A small indoor robot servo needs a plate that carries its name and ratings.

- It goes on the flat plastic roof of the case. The free area there is about 18 mm wide and 15 mm long, between the roof's curved front and two screw recesses.
- The roof is only 0.9 mm thick. A recess can be moulded to suit the plate, at most 0.15 mm deep.
- Nothing may stand proud, because a frame clasps the case.
- People handle the servo while building, so the corners must not lift.
- Service is dry, at 0 to 40 °C.
- 30,000 are needed a year.

The recess sets the thickness: a 0.1 mm film lies flush in it and costs the thin roof little. I choose self-adhesive polyester, which prints well and stays flat at room temperatures. It is cut on a steel-rule die.

The plate is 14 x 12 mm. That leaves about 2 mm of roof at each side and room for the recess's own clearance. The corners have a 1 mm radius, because a sharp corner is where a finger starts to peel a label. There are no holes or tabs; the adhesive and the recess's edge hold it.

The part in CadQuery (millimetres):

```python
"""Nameplate."""

import cadquery as cq

PLATE_W = 14.0
PLATE_L = 12.0
PLATE_T = 0.1
PLATE_R = 1.0

result = (
    cq.Workplane("XY")
    .rect(PLATE_W, PLATE_L)
    .extrude(PLATE_T)
    .edges("|Z")
    .fillet(PLATE_R)
)
```
